A screw jack sets the jaw width of a robot's gripper, and this part hangs it from the gripper's top plate; it also holds the fitting where the hoses' conduit arrives. From the middle of the top plate's underside, the jack's axis is 199 mm down, with a boss 68 mm across and 8 mm high and four M8 threads in an 84 mm square, and the fitting is 112 mm aside and 46 mm down, with an M40 thread 22 mm long, a 58 mm flange on the jack's side and a 7 mm lock nut; the 15.88 mm top plate has five holes for M10 × 40 screws at 35 mm pitch, the last of them 68 mm from the middle on the fitting's side. The jack can push or pull with 4 kN, weight counts against the robot's payload, and 300 are needed a year.

The jack's 4 kN act 199 mm below the plate, so the root sees about 800 N m across the part's thickness. That calls for a thick plate that widens upward. 6061-T6, 25.4 mm thick, keeps it light, and milling cuts outline and pocket together.

- Round the jack it is 124 mm wide, with a 70 mm hole for the boss. At the top it is 238 mm wide.
- The weakest section is beside the conduit's pocket. There 4 kN × 153 mm, on about 164 mm of full thickness, gives 35 MPa.
- The pocket is 62 mm across and leaves a wall of 12.7 mm. Wall and nut make 19.7 mm, within the fitting's 22 mm thread; the full plate would be too thick for it.
- Five M10 threads in the top edge are 27 mm deep. The screws enter by 24 mm, since threads in aluminium need length.
- Material that carries nothing is cut away below the conduit.

CAD program (build123d, mm):

```python
"""Hanger, seen from the jack's side: x runs toward the conduit's fitting, and y up. The origin is the middle of the top plate's upper face, so the middle of its underside lies at y = -15.88; the jack bears on the face at z = 25.4."""

from typing import NamedTuple
from build123d import *

def corners(u, v, centre=(0, 0)):
    return [(centre[0] + i * u, centre[1] + j * v) for i in (-1, 1) for j in (-1, 1)]


PITCH = {3: 0.5, 4: 0.7, 5: 0.8, 6: 1, 8: 1.25, 10: 1.5, 12: 1.75, 16: 2, 20: 2.5, 24: 3}
TAP_DRILL = {3: 2.5, 4: 3.3, 5: 4.2, 6: 5, 8: 6.8, 10: 8.5, 12: 10.2, 16: 14, 20: 17.5, 24: 21}
CLEAR = {3: 3.4, 4: 4.5, 5: 5.5, 6: 6.6, 8: 9, 10: 11, 12: 13.5, 16: 17.5, 20: 22, 24: 25}
LEAD = 0.6  # lead-in chamfer
RIM_BREAK, RIM_TIP = 1, 2  # the chamfer between a milled face and the cast skin, and the depth of the tool's tip beside it
REAMING = 0.2  # what a small reamer takes, on the diameter
GLAND_D = 40
SPINE_T = 15.88
JACK_Z = -215
JACK_BOLTS = corners(42, 42)
HANGER_T, HANGER_GLAND, GLAND_WALL, HANGER_BOLTS = 25.4, (112, -62), 12.7, range(-72, 69, 35)
UP = (Align.CENTER, Align.CENTER, Align.MIN)
WAYS = {"+X": (1, 0, 0), "-X": (-1, 0, 0), "+Y": (0, 1, 0), "-Y": (0, -1, 0), "+Z": (0, 0, 1), "-Z": (0, 0, -1)}
CENTRE = ((0, 0),)


def spot(way, level, point=(0, 0)):
    """A place whose z looks along way, at that level; point gives the two other coordinates in the order x, y, z."""
    origin = list(point)
    origin.insert("XYZ".index(way[1]), level)
    return Plane(tuple(origin), (0, 1, 0) if way[1] == "X" else (1, 0, 0), WAYS[way]).location


def at(way, level, points=CENTRE):
    return [spot(way, level, p) for p in points]


def moved(points, by):
    return [(u + by[0], v + by[1]) for u, v in points]


def outline(points, radius=0, plane=Plane.XY):
    """A polygon; radius rounds all its corners, or is a list with one radius a corner."""
    radii = radius if isinstance(radius, (list, tuple)) else [radius] * len(points)
    if sum(a[0] * b[1] - a[1] * b[0] for a, b in zip(points, [*points[1:], points[0]])) < 0:
        points, radii = points[::-1], radii[::-1]
    with BuildSketch(plane) as sketch:
        Polygon(*points, align=None)
        for point, r in zip(points, radii):
            if r:
                fillet(sketch.vertices().sort_by_distance((*point, 0))[0], r)
    return sketch.sketch


def half_section(points, radius=0):
    """(radius, z) points of a round piece."""
    return outline(points, radius, Plane.XZ)


class Holes(NamedTuple):
    """Holes that are drilled from the face at level, which looks along way. kind: through, open (through, with both mouths countersunk), ream, dowel (reamed blind), tap (blind) or tap through; d is a thread's size."""

    what: str
    way: str
    level: float
    points: list
    d: float
    depth: float
    kind: str = "through"
    pitch: float = 0  # if it is a fine one


class Seat(NamedTuple):
    """A round face or bore that is milled down to level from the side way. A fit has a finished wall and a lead-in at its mouth, depth over the level."""

    what: str
    way: str
    level: float
    points: list
    d: float
    depth: float
    fit: bool = False


class Flat(NamedTuple):
    """A face that is milled right across; with a corner radius, a closed pocket."""

    what: str
    way: str
    level: float
    point: tuple
    size: tuple
    depth: float
    radius: float = 0


class Slot(NamedTuple):
    """A slot of width d that is milled from the face at level; its length lies at angle."""

    what: str
    way: str
    level: float
    points: list
    d: float
    depth: float
    length: float
    angle: float


class Rim(NamedTuple):
    """The edge of a milled face at level, which is chamfered: round a boss of diameter d, or else straight from the point to end, with the metal on its right."""

    what: str
    way: str
    level: float
    points: list
    d: float = 0
    end: tuple = ()


class Spigot(NamedTuple):
    """A joint face at level, round a pilot of diameter d."""

    what: str
    way: str
    level: float
    points: list
    d: float
    depth: float
    outside: float


class Back(NamedTuple):
    """The back of a flange, which a side cutter faces in to diameter d, from the side way; it goes span degrees to each hand."""

    what: str
    way: str
    level: float
    points: list
    d: float
    depth: float
    cutter: float
    span: float = 180


def beside_rim(rim):
    """The ends of the chamfer's deepest line, seen from the start of a straight rim."""
    run = (places(rim)[0].inverse() * spot(rim.way, rim.level, rim.end)).position
    left = Vector(-run.Y, run.X).normalized() * (RIM_TIP - RIM_BREAK)
    return left, left + run


def cutter(feature):
    """The room that one feature takes out, about its own z."""
    with BuildPart() as room:
        if isinstance(feature, Spigot):
            r, h = feature.d / 2, feature.depth
            revolve(half_section([(r, 0), (feature.outside / 2, 0), (feature.outside / 2, h + 9), (r - LEAD, h + 9), (r - LEAD, h), (r, h - LEAD)]), Axis.Z)
        elif isinstance(feature, Back):
            with BuildSketch():
                if feature.span < 180:
                    SlotArc(CenterArc((0, 0), (feature.d + feature.cutter) / 2, -feature.span, 2 * feature.span), feature.cutter)
                else:
                    Circle(feature.d / 2 + feature.cutter)
                    Circle(feature.d / 2, mode=Mode.SUBTRACT)
            extrude(amount=feature.depth, dir=(0, 0, -1))
        elif isinstance(feature, Flat):
            Box(*feature.size, feature.depth, align=UP)
            if feature.radius:
                fillet(room.edges().filter_by(Axis.Z), feature.radius)
        elif isinstance(feature, Slot):
            with BuildSketch():
                SlotOverall(feature.length, feature.d, rotation=feature.angle)
            extrude(amount=-feature.depth)
        elif isinstance(feature, Rim) and feature.d:
            r = feature.d / 2 + RIM_TIP - RIM_BREAK
            revolve(half_section([(r, -RIM_TIP), (r + 2 * RIM_TIP, RIM_TIP), (r - 2 * RIM_TIP, RIM_TIP)]), Axis.Z)
        elif isinstance(feature, Rim):
            start, end = beside_rim(feature)
            with BuildSketch(Plane.XY.offset(RIM_TIP)):
                SlotCenterPoint((start + end) / 2, end, 4 * RIM_TIP)
            extrude(amount=0.1 - 2 * RIM_TIP, taper=45)
        elif isinstance(feature, Seat):
            r, h = feature.d / 2, feature.depth
            wall = [(r, h - LEAD), (r + LEAD, h), (r + LEAD, h + 1), (0, h + 1)] if feature.fit else [(r, h), (0, h)]
            revolve(half_section([(0, 0), (r, 0), *wall]), Axis.Z)
        elif feature.kind in ("tap", "dowel"):
            drill, more = (TAP_DRILL[feature.d], 3 * PITCH[feature.d]) if feature.kind == "tap" else (round(feature.d - REAMING, 1), 0.6)
            r, core, end = feature.d / 2, drill / 2, feature.depth + more
            revolve(half_section([(0, 0), (r, 0), (r, -feature.depth), (core, -feature.depth), (core, -end), (0, -end - 0.6 * core)]), Axis.Z)
        elif feature.kind == "open":
            r, h = feature.d / 2, feature.depth
            revolve(half_section([(0, 1), (r + RIM_BREAK + 1, 1), (r, -RIM_BREAK), (r, RIM_BREAK - h), (r + RIM_BREAK + 1, -h - 1), (0, -h - 1)]), Axis.Z)
        else:
            Cylinder(feature.d / 2, feature.depth, align=(Align.CENTER, Align.CENTER, Align.MAX))
    return room.part


def places(feature):
    return at(feature.way, feature.level, [feature.point] if isinstance(feature, Flat) else feature.points)


def machine(features, frame=Location()):
    """Takes the features out of the part that is being built, in their order; slanted ones are given in a frame of their own."""
    for feature in features:
        room = cutter(feature)
        with Locations(*(frame * place for place in places(feature))):
            add(room, mode=Mode.SUBTRACT)


def plate(face, thickness, features=()):
    with BuildPart() as piece:
        extrude(face, amount=thickness)
        machine(features)
    return piece.part


HANGER_SEATS = [Seat("room for the gland", "+Z", GLAND_WALL, [HANGER_GLAND], 62, HANGER_T - GLAND_WALL), Seat("hole for the gland", "+Z", -1, [HANGER_GLAND], GLAND_D + 0.5, GLAND_WALL + 1)]
HANGER_HOLES = [Holes("jack", "+Z", HANGER_T, moved(JACK_BOLTS, (0, JACK_Z)), CLEAR[8], HANGER_T), Holes("spine", "+Y", -SPINE_T, [(y, HANGER_T / 2) for y in HANGER_BOLTS], 10, 27, "tap")]

with BuildSketch() as face:
    add(outline([(-90, -SPINE_T), (148, -SPINE_T), (148, -104), (62, -150), (62, JACK_Z - 62), (-62, JACK_Z - 62), (-62, -120)], [0, 0, 20, 30, 12, 12, 30]))
    with Locations((0, JACK_Z)):
        Circle(35, mode=Mode.SUBTRACT)

result = plate(face.sketch, HANGER_T, HANGER_SEATS + HANGER_HOLES)
```
